A spray multicopter carries its radios on a small shelf under the dome. We need 60 shelves a year. With zero at the shelf's middle, it rests on four 6 mm spacers with M3 threads at x, y = ±52. Three units are taped on top: a satellite receiver, 60 by 40, in the middle; a control receiver, 46 by 25, at y = 40; and a telemetry radio, 54 by 28, at y = -40. Their long sides lie along x, and their plugs reach x = ±33. Together they weigh 76 g. The dome's inside is a ball, and at the shelf's height it leaves a radius of about 120. The place is dry, but it shakes. Every gram counts, as the aircraft is close to its limit.

A flat sheet is enough for 76 g. The shelf is laser-cut from 1.5 mm 6061 and anodised, with no bends and no tool to pay for.

It is 116 square, which puts 6 mm of metal round each spacer's centre. The corners have a 6 mm radius, so they reach 79.5 from the middle, well inside the dome. Four 3.2 holes take the M3 screws.

The units fill the middle strip up to x = ±33 and need an unbroken surface for their tape. The strips beyond carry nothing, so each has a slot 76 by 14, centred on x = ±44. The two slots save about 8 g. They leave 7 mm at the edge, and stop short of the screw holes, so that the corners stay stiff.

CAD program (CadQuery, mm):

```python
"""Upper deck."""

import cadquery as cq

DECK_T = 1.5
UPPER_POST_XY = 52
UPPER_POST_SPOTS = [(x * UPPER_POST_XY, y * UPPER_POST_XY) for x in (-1, 1) for y in (-1, 1)]

result = (
    cq.Workplane("XY")
    .box(2 * UPPER_POST_XY + 12, 2 * UPPER_POST_XY + 12, DECK_T, centered=(True, True, False))
    .edges("|Z")
    .fillet(6)
    .faces(">Z")
    .workplane()
    .pushPoints([(44, 0), (-44, 0)])
    .slot2D(76, 14, 90)
    .cutThruAll()
    .faces(">Z")
    .workplane()
    .pushPoints(UPPER_POST_SPOTS)
    .hole(3.2)
)
```
